The left palm is open at the back, where four finger servos lie. We want a lid that closes it and gives the hand its coloured back.

Datum: the wrist's roll pin; x to the back of the hand, y across, z up the arm.

- The servos end at x = 11. The palm's two screw posts end at x = 11.5, at y ±21.6, z = −62, and take 2.2 mm tapping screws. The palm's rim and the ribs between the servos end at x = 11.5 too.
- The opening runs from z = −25.8 to the knuckles at −109.
- The hand's outer surface lies at x = 18 to 19. It is 94 wide from z = −82 down, and 84 wide at −48.
- Near the knuckles the palm's edges are cut away outside y = ±42.6, from x = 11.3 at z = −75.8 to x = −14.2 at −103.8. The lid fills these too.

It gets knocked against tables. 300 a year.

The lid fills everything between the servos and the hand's outer surface, so it is up to 7.5 mm thick. A moulding that thick would sink and would have to be hollowed and ribbed. Sintered PA12 can stay solid, which also suits a part that gets knocked. At 300 a year it needs no tool. It is smoothed and painted.

The inner face is flat at x = 11.5. It rests on the two posts, the palm's rim and the ribs between the servos, and clears the servos by 0.5 mm. At the knuckles two flanks, about 4 mm thick, wrap round the hand's edges. They follow the slanting cut in the palm and keep the lid from shifting sideways by more than the 0.2 mm gap that it needs to go on.

Two screws hold it. Their heads sit in 4.8 mm wells on a 3 mm floor, below the painted surface, so nothing catches on clothing.

The model, in CadQuery:

```python
"""Hand back left."""

import math
import cadquery as cq

PALM_ROWS = [(-109, -15, 18, -47, 47, 6), (-82, -22, 19, -47, 47, 5.5), (-48, -24, 19, -43, 41, 4.5), (-16, -20, 18, -33, 26, 4)]


def skin_section(z, x0, x1, y0, y1, n, mid):
    """A superellipse across Z at z: n is 2 for an ellipse and 6 for nearly a rectangle."""
    x, half, edges = (x0 + x1) / 2, (x1 - x0) / 2, []
    for high in (y1 - mid, y0 - mid):
        turns = [k * math.pi / 200 for k in range(201)]
        rise = [abs(math.sin(t)) ** (2 / n) if 0 < k < 200 else 0 for k, t in enumerate(turns)]
        fine = [cq.Vector(x + half * math.copysign(abs(math.cos(t)) ** (2 / n), math.cos(t)), mid + high * r, z) for t, r in zip(turns, rise)]
        run = [0]
        for a, b in zip(fine, fine[1:]):
            run.append(run[-1] + (b - a).Length)
        points = [fine[0]]
        for k in range(1, 12):
            s = run[-1] * k / 12
            i = sum(r <= s for r in run) - 1
            points.append(fine[i] + (fine[i + 1] - fine[i]) * ((s - run[i]) / (run[i + 1] - run[i])))
        points.append(fine[-1])
        ways = [cq.Vector(0, way * high, 0).normalized() * (run[-1] / 12) for way in (1, -1)]
        edges.append(cq.Edge.makeSpline(points, tangents=ways, parameters=list(range(13)), scale=False))
    return cq.Wire.assembleEdges(edges)


def even(rows, step):
    """Rows at even steps, on curves that pass through the given ones and never overshoot them."""
    steps = [math.hypot(b[0] - a[0], max(abs(v - u) for u, v in zip(a[1:5], b[1:5]))) for a, b in zip(rows, rows[1:])]
    rates = [[(v - u) / h for u, v in zip(a, b)] for a, b, h in zip(rows, rows[1:], steps)]
    slopes = [rates[0], *([2 * p * q / (p + q) if p * q > 0 else 0 for p, q in zip(a, b)] for a, b in zip(rates, rates[1:])), rates[-1]]
    out, count = [], min(max(round(sum(steps) / step), 8), 48)
    for i in range(count):
        s, k = i * sum(steps) / (count - 1), 0
        while k < len(steps) - 1 and s > steps[k]:
            s, k = s - steps[k], k + 1
        t, h = s / steps[k], steps[k]
        out.append([(1 + 2 * t) * (1 - t) ** 2 * a + t * (1 - t) ** 2 * h * p + t * t * (3 - 2 * t) * b + t * t * (t - 1) * h * q
                    for a, b, p, q in zip(rows[k], rows[k + 1], slopes[k], slopes[k + 1])])
    return out


def skin(rows, step=13):
    """The smooth solid through rows."""
    rows = [(*r, (r[3] + r[4]) / 2) for r in rows]
    return cq.Workplane(obj=cq.Solid.makeLoft([skin_section(*r) for r in even(rows, step)]))


FAR = 500
FINGER_PITCH = 21.6
BACK_X, BACK_SCREWS = 11.5, [(FINGER_PITCH, -62), (-FINGER_PITCH, -62)]
BACK_TOP, BACK_WRAP = -26, (42.8, [(BACK_X, -76), (6, -92), (-14, -104), (-14, -120)])  # at the knuckles it wraps round the hand's edges: from this y, along this line
WRAP_RADIUS = 14


def back_room():
    """The part of the hand that its orange back takes."""
    y, edge = BACK_WRAP
    wrap = (
        cq.Workplane("XZ", origin=(0, -y, 0))
        .polyline([*edge, (40, edge[-1][1]), (40, edge[0][1])])
        .close()
        .extrude(FAR - y)
        .edges("|Y")
        .edges(cq.selectors.NearestToPointSelector((edge[1][0], -(y + FAR) / 2, edge[1][1])))
        .fillet(WRAP_RADIUS)
    )
    return (
        cq.Workplane("XY")
        .box(40 - BACK_X, 2 * FAR, FAR + BACK_TOP, centered=(False, True, False))
        .translate((BACK_X, 0, -FAR))
        .union(wrap)
        .union(wrap.mirror("XZ"))
    )


def make_hand_back():
    back = skin(PALM_ROWS).intersect(back_room())
    # screw holes, with a floor for the head
    floor, d, head = 3, 2.6, 4.8
    shanks = cq.Workplane("YZ", origin=(BACK_X - 1, 0, 0)).pushPoints(BACK_SCREWS).circle(d / 2).extrude(floor + 2)
    heads = cq.Workplane("YZ", origin=(BACK_X + floor, 0, 0)).pushPoints(BACK_SCREWS).circle(head / 2).extrude(120)
    return back.cut(shanks).cut(heads)


result = make_hand_back()
```
